A 35 kg motor, 320 mm long, juts forward from a steel plate 220 mm wide and 15 thick behind a grinding spindle. It turns at 2,890 rpm, or 48 Hz, and the plate must not resonate; a rib on each side of the belt is to stiffen it. With z = 0 at the spindle's axis and y = 0 at the plate's rear face, the plate reaches from z = -325 to 85. It is bolted to its slide between z = -102 and -72, and the motor sits in a 110 mm bore at z = -240. The belt reaches out to x = ±64.5. A guard encloses the space, with inner faces at x = ±88, y = 85 and z = -315 and 75. The air is dry and filtered. Three heads with two ribs each make 240 a year.

Height is what stiffens a plate, so each rib stands on edge: 70 mm high and 10 thick. Two of them raise the plate's second moment of area from 62,000 to about 2,400,000 mm⁴, some 39 times. The first mode should then lie at 90 Hz or more, well above the motor's 48; that is an estimate still to be tested.

Mild steel S235 welds readily to the plate, and laser cutting gives the whole outline in one step.

The full height runs from z = -65 to -210, from the slide's bolts to the motor's bore, where the plate bends most. Beside the middle of the bore, which takes half of the plate's width, the rib is still 56 mm high. Toward its ends it tapers to 20 mm, so the stiffness fades out instead of stopping abruptly at the end of a weld.

Centred at x = ±77, it clears the belt by 7.5 mm and the guard's side by 6.

The part in FreeCAD (millimetres):

```python
"""Motor rib."""

import FreeCAD as App
import Part
from FreeCAD import Vector

MOTOR_RIB_T = 10
MOTOR_RIB_H = 70
MOTOR_RIB_Z = (-305, 30)


def cross_edges(shape, y):
    """The edges along x at that y."""
    return [e for e in shape.Edges if abs(e.CenterOfMass.x) < 1e-6 and abs(e.CenterOfMass.y - y) < 1e-6]


(low, high), toe = MOTOR_RIB_Z, 20
corners = [(0, low), (toe, low), (MOTOR_RIB_H, low + 90), (MOTOR_RIB_H, high - 90), (toe, high), (0, high)]
points = [Vector(-MOTOR_RIB_T / 2, y, z) for y, z in corners]
profile = Part.Face(Part.makePolygon(points + points[:1]))
rib = profile.extrude(Vector(MOTOR_RIB_T, 0, 0))
rib = rib.makeFillet(4, cross_edges(rib, toe))
rib = rib.makeFillet(20, cross_edges(rib, MOTOR_RIB_H))

result = rib
Part.show(result)
```
